People pull on the lead of a small sensor with up to 80 N, and water can pool over it. This part holds and seals the lead where it leaves the housing. Depths are inward from the wall's outer face, along the lead.
- Lead: round PVC jacket, 4 mm across, ending 2.4 mm deep. Its plug is fitted before it enters the housing.
- Wall: a 5.4 mm hole, split lengthwise between the case and a side cover, which close on the part from both sides. The wall is 1.0 mm thick on the case's half and 1.1 mm on the cover's. Epoxy fills the joint.
- Behind the wall, a fork on the cover leaves an opening 7.2 mm across, from 1.1 to 2.1 mm deep.
- The lead is bent in use just outside the wall.
- IP67, so 0.01 N/mm² of water pressure; -25 to 55 °C.
- One per sensor, 100,000 sensors a year.

An 80 N pull has to pass from a smooth jacket into a thin wall. TPU is injection moulded straight onto the PVC and fuses to it over 5 mm. The joint then carries 80 / (π x 4 x 5) = 1.3 MPa, and also seals.

An inner flange, 7 mm across and 1.3 mm thick, passes the pull to the wall. It meets the cover's half first and, after yielding by 0.1 mm, the case's half too. The full ring is π/4 x (7² - 5.4²) = 15.6 mm², so the pressure is about 5 MPa.

The neck is 5.6 mm across in a 5.4 mm hole, so the two halves squeeze it by 0.1 mm all round as they close. An outer flange, 0.8 mm thick, stops the lead from being pushed in.

Outside, the bush tapers from 7 to 5.4 mm over 1.8 mm, so its stiffness falls off gradually where the lead bends.

CAD program (OpenSCAD, mm):

```openscad
// Cable bush. Moulded onto the jacket; its inner flange takes the cable's pull to the wall.
// z = 0 is the wall's outer face and z points outward, so depths into the housing are negative.

$fn = 96;

WALL = 1;
THIN = 0.8;
PLAY = 0.1;
CABLE_D = 4;
BUSH_D = 5.6;
BUSH_SEAT = 5.4;
BUSH_OUT = 2.6;
FLANGE_D = 7;
FLANGE_T = 1.3;

// A solid of revolution about Z through [diameter, z] points.
module turned(points) {
    rotate_extrude()
        polygon([for (p = points) [p[0] / 2, p[1]]]);
}

inner = -WALL - PLAY;

turned([
    [CABLE_D, inner - FLANGE_T],
    [FLANGE_D, inner - FLANGE_T],
    [FLANGE_D, inner],
    [BUSH_D, inner],
    [BUSH_D, 0],
    [FLANGE_D, 0],
    [FLANGE_D, THIN],
    [BUSH_SEAT, BUSH_OUT],
    [CABLE_D, BUSH_OUT]
]);
```
